We want one fastener with a bright domed head for six places on a wall clock, so 9,000 a year.

It goes in from the front through 5.5 mm holes and takes a standard M5 nut, 4.7 mm thick, from behind. The clamped thicknesses are 7, 8 and 9.5 mm. Its head may not look like a screw, so the fitter has to stop it turning from the back while running the nut on.

At the 7 mm place the wall is 18.5 mm behind the face under the head. At two places the edge of a disc is 8.5 mm from the stud's axis, and a clock hand sweeps 11 mm above the seat.

The highest load is 70 N across the shank, from the clock's hanger. It lives in dry rooms and is dusted.

Length comes first, because one stud has to suit three grips. The thickest stack and its nut take 14.2 mm. A 16 mm shank leaves 1.8 mm beyond that for a screwdriver slot, 0.8 wide and 1.6 deep, in the tail. At the thinnest stack the tail still stays 2.5 mm off the wall. Thread starts 4 mm under the head, so the nut always finds it.

The head is 15 mm across, which covers the hole and clears the disc's edge by 1 mm. It is 5 mm high with a blunt 1 mm rim.

At 9,000 a year cold heading pays, in C10C steel with a rolled thread and nickel plating. The head holds about 560 mm³; upset from 5 mm wire, that is 29 mm of free length, which would buckle. So the blank is thicker wire, and the shank is extruded down from it. The 70 N load is trivial for an M5 shank.

The part in CadQuery (millimetres):

```python
"""Dome stud."""

import cadquery as cq

DOME_D = 15
DOME_H = 5
DOME_RIM = 1
STUD_L = 16
STUD_TIP = 0.5
DRIVE_W, DRIVE_DEPTH = 0.8, 1.6  # a driver holds a stud by this slot in its tail while its nut is turned
M5 = 5

# radius of the dome, level at its top and meeting the rim
DOME_RISE = DOME_H - DOME_RIM
DOME_R = ((DOME_D / 2) ** 2 + DOME_RISE**2) / (2 * DOME_RISE)

stud = (
    cq.Workplane("XZ")
    .polyline([
        (0, DOME_H), (0, -STUD_L), (M5 / 2 - STUD_TIP, -STUD_L), (M5 / 2, STUD_TIP - STUD_L),
        (M5 / 2, 0), (DOME_D / 2, 0), (DOME_D / 2, DOME_RIM),
    ])
    .radiusArc((0, DOME_H), -DOME_R)
    .close()
    .revolve(360, (0, 0), (0, 1))
)
slot = (
    cq.Workplane("XY", origin=(0, 0, -STUD_L))
    .box(DOME_D, DRIVE_W, DRIVE_DEPTH, centered=(True, True, False))
)

result = stud.cut(slot)
```
